Two of these carry the worm in each joint drive of a robotic hand, one at either end of the thread.

Requirements, measured from the worm's axis:

- The housing bore is 8 mm and the bush slides in by hand. The front one rests against a shoulder in the bore.
- The worm's journals are 4.47 mm across, hard-chromed steel, with a 5.6 mm shoulder beside them.
- Speed up to about 430 rpm, in short runs, in grease.
- Radial load up to 210 N on one bush, at the static limit. A knock can also push the worm's shoulder against the front bush.
- Its length helps to set the worm's end play, so the end face must hold within 0.02 mm.
- No more than 4 mm long.
- Damp and some dust get in.
- 3,600 a year.

A ball bearing between a 4.5 mm journal and an 8 mm bore would have tiny balls and little static capacity. A plain bush suits the slow, short runs better. Phosphor bronze runs well on chromed steel and does not rust.

At 3 mm long it bears 210 N / (4.5 × 3) = 16 MPa, moderate for bronze, and it stays inside the 4 mm allowed. The surface speed is only 0.1 m/s.

The outside is 7.97 mm, which slides into the bore, and the 4.5 mm bore is 0.03 mm wider than the journal. One outer edge has a 0.2 mm chamfer, to enter easily. The end faces are flat, so the front bush can also take the worm's shoulder.

It is turned, reamed and parted off in one chucking, which keeps bore and outside true to each other.

The model, in CadQuery:

```python
"""Worm bush."""

import cadquery as cq

BEARING_D = 8
BEARING_WIDTH = 3
JOURNAL_D = 4.5
RUN = 0.03

r = (BEARING_D - RUN) / 2
result = (
    cq.Workplane("XY")
    .circle(r)
    .extrude(BEARING_WIDTH)
    .faces(">Z")
    .edges()
    .chamfer(0.2)
    .faces(">Z")
    .workplane(origin=(0, 0, 0))
    .hole(JOURNAL_D)
)
```
